A spring balancer pulls on the lower arm of a robot. Its eye hangs in a 200 mm wide channel, and a bar across the channel must carry it.

Measure from the bar's axis and the channel's middle.
- Eye: bronze bush, 50 mm bore, 50 mm long, in the middle; swings up to 15° each way, unlubricated.
- On each side a spacer ring, 57 mm long, is pressed on from the bar's end and reaches to 82.3 mm.
- Arm: a groove 50 mm wide in each column, from 100 to 176 mm out, its floor 20 mm in front of the axis. One M12 thread, 24 mm deep, at 148 mm on each side.
- Pull: 9.3 to 26.5 kN against the grooves' walls, changing with every lift; at most 1.5 kN away from the floors.
- The bar must not turn.
- 100 a year.

The grooves' walls take the pull, so the bar only has to be strong in bending and hard under the bush. With each half of the load borne at the middle of its seat, 132 mm out, the moment is 13,250 × (132 − 12.5) = 1.58 million N mm. On a 50 mm round that is 129 MPa.

I cut it from 42CrMo4 bright bar, 330 mm long, harden it by induction under the bush and grind it centreless to 49.96 mm.

A flat is milled at each end, 20 mm from the axis, to lie on the groove's floor and stop the bar turning. The flats begin at 85 mm, clear of the spacers. One M12 screw at each end passes through 20 mm of bar; its head sits in a counterbore that reaches to the axis. The screws bear the 1.5 kN that pulls away from the floors, and they hold the flats down when the dry bush drags the bar round. At a friction of 0.15 that drag is 26,500 × 0.15 × 25 = 99,000 N mm. Without help from the walls' friction it asks 6.6 kN of the screws, which stand 15 mm from the flats' edges. Together that is 8.1 kN, or 4.1 kN a screw, and an M12 of class 8.8 clamps with about 40 kN.

The model, in FreeCAD:

```python
"""Cross bar."""

import FreeCAD as App
import Part
from FreeCAD import Vector

LEAD_IN = 0.5  # chamfer on bores, spigots and shaft ends
CLEAR = {12: 13.5}  # ISO 273
COUNTERBORE = {12: 20}

SLIP = 0.04
BAR_D, BAR_LENGTH, BAR_SCREWS, BAR_FLAT = 50, 330, 148, 20

bar = Part.makeCylinder((BAR_D - SLIP) / 2, BAR_LENGTH, Vector(0, 0, -BAR_LENGTH / 2))
bar = bar.makeChamfer(LEAD_IN, [e for e in bar.Edges if isinstance(e.Curve, Part.Circle)])

cuts = []
for side in (1, -1):
    # flat
    cuts.append(Part.makeBox(BAR_D / 2 - BAR_FLAT + 1, 70, 100, Vector(BAR_FLAT, -35, side * 135 - 50)))
    # screw holes
    seat = Vector(0, 0, side * BAR_SCREWS)
    hole = Part.makeCylinder(CLEAR[12] / 2, BAR_D / 2 + BAR_FLAT + 1, seat - Vector(BAR_D / 2, 0, 0), Vector(1, 0, 0))
    counterbore = Part.makeCylinder(COUNTERBORE[12] / 2, BAR_D / 2, seat, Vector(-1, 0, 0))
    cuts += [hole, counterbore]

result = bar
for tool in cuts:
    result = result.cut(tool)
result = result.removeSplitter()
Part.show(result)
```
